A ring is needed that passes clamping force from a ball bearing to an aluminium part beside it, in two places on each side of a tracked robot.

- Gap to fill: 3 mm, on an 8 mm shaft.
- One side: the inner ring of a 608 bearing, 12.5 mm across its face. The shield and outer ring must stay free.
- Other side, at the drive wheel: an aluminium hub with a 10 mm bore, chamfered 0.3 mm.
- Other side, at the idler: an aluminium block with a slot 8.3 mm wide.
- Clamping force: about 2 kN from an M4 screw.
- It must drop on by hand during assembly. Dry indoor use.
- 1,200 a year.

The two sides want different diameters. The bearing allows no more than 12.5 mm, but a plain 12 mm ring would meet the chamfered hub on only about 14 mm², and 2 kN would press there with over 140 MPa. So the ring is stepped: 16 mm across for 2 mm of its length, then 12 mm for the last 1 mm at the bearing.

After edge chamfers the wide face bears on π / 4 x (15.4² - 10.6²) = 98 mm², less the keyway, which brings the pressure on the hub down to about 20 MPa. On the slotted block it is about 30 MPa.

Stainless steel 303 keeps the small face from being marked by the hard bearing ring. The part is turned, drilled and parted from bar, then faced to 3 mm, since its length sets the stack. The bore is 8.1 mm, loose enough to slip on by hand.

CAD program (build123d, mm):

```python
"""Short spacer."""

from build123d import *

SMALL_EDGE = 0.3
HULL_W = 204
SIDE_X = HULL_W / 2
SIDE_T = 5
OUTER_X = 144
BEARING_W = 7
COLLAR_D = 12
HOUSING_H = 9
INNER_BEARING_X = SIDE_X + SIDE_T + HOUSING_H - BEARING_W
OUTER_BEARING_X = OUTER_X - HOUSING_H
COLLAR_L = 3
HUB_L = 13
FACE_D, COLLAR_STEP = 16, 1  # width where the spacer bears on aluminium, and length of the narrower end at the bearing's ring
HUB_X = INNER_BEARING_X + BEARING_W + COLLAR_L
SHORT_SPACER, SPACER_BORE = OUTER_BEARING_X - HUB_X - HUB_L, 8.1


def turned(profile):
    """Half section of a round piece from (diameter, z) corners, to revolve about z."""
    with BuildSketch(Plane.XZ) as section:
        Polygon(*[(d / 2, z) for d, z in profile], align=None)
    return section.sketch


def circles(part, d, *heights):
    """The round edges of diameter d at these heights."""
    return [e for e in part.edges().filter_by(GeomType.CIRCLE) if abs(2 * e.radius - d) < 1e-3 and any(abs(e.center().Z - z) < 1e-3 for z in heights)]


SHORT_SPACER_PROFILE = [(FACE_D, 0), (FACE_D, SHORT_SPACER - COLLAR_STEP), (COLLAR_D, SHORT_SPACER - COLLAR_STEP), (COLLAR_D, SHORT_SPACER)]
profile = SHORT_SPACER_PROFILE

length = profile[-1][1]
with BuildPart() as ring:
    revolve(turned([(SPACER_BORE, 0), *profile, (SPACER_BORE, length)]), Axis.Z)
    chamfer(circles(ring, *profile[0]) + circles(ring, *profile[-1]) + circles(ring, SPACER_BORE, 0, length), SMALL_EDGE)

result = ring.part
```
